At the front of a slab table, a 5 mm steel entry plate, 720 mm wide and 122 mm long, needs a crossbar under it to hold it level, ten a year. From the table's centreline, the plate's two M6 countersunk screws, 16 mm long, sit at 340 mm on each side, and the bar rests on two upright steel brackets, 12 mm thick, whose inner faces are at 300 mm and to which it is joined for good, their tops 29 mm below the plate's upper face. Besides the slab it must take a person leaning on the middle with 500 N, in wet clay and grit.

The brackets' tops and the plate leave exactly 24 mm, so a 24 mm square bar fills the gap with nothing to machine on its faces. S235 welds to the brackets and is sawn to length.

A person leaning on the middle gives 500 x 600/4 = 75 N m between the brackets. The bar sees 75 000/2304 = 33 MPa and bends 0.4 mm, which the slab won't notice.

It is 742 mm long, 11 mm past the plate at each end, so the plate is carried over its whole width. The two M6 threads go right through. The screws reach 11 mm into them, almost twice their diameter, and grit that collects in the holes can be pushed out below when the plate is changed.

CAD program (build123d, mm):

```python
"""Entry bar."""

from build123d import *

DECK_Y = 355
DECK_SCREW_Y = 320
ENTRY_BAR = 24


def holes(places, d, depth, facing=(0, 0, 1)):
    """Holes into a face that looks along facing; places with two numbers lie on top of a plate of that depth."""
    with Locations(*[Plane((*p, depth)[:3], z_dir=facing) for p in places]):
        Cylinder(d / 2, depth, align=(Align.CENTER, Align.CENTER, Align.MAX), mode=Mode.SUBTRACT)


def block(x, y, z, mode=Mode.ADD):
    """A box between the given limits."""
    with Locations((min(x), min(y), min(z))):
        Box(abs(x[1] - x[0]), abs(y[1] - y[0]), abs(z[1] - z[0]), align=(Align.MIN,) * 3, mode=mode)


with BuildPart() as bar:
    block((-ENTRY_BAR / 2, ENTRY_BAR / 2), (-DECK_Y - 16, DECK_Y + 16), (0, ENTRY_BAR))
    holes([(0, y) for y in (-DECK_SCREW_Y - 20, DECK_SCREW_Y + 20)], 6, ENTRY_BAR)

result = bar.part
```
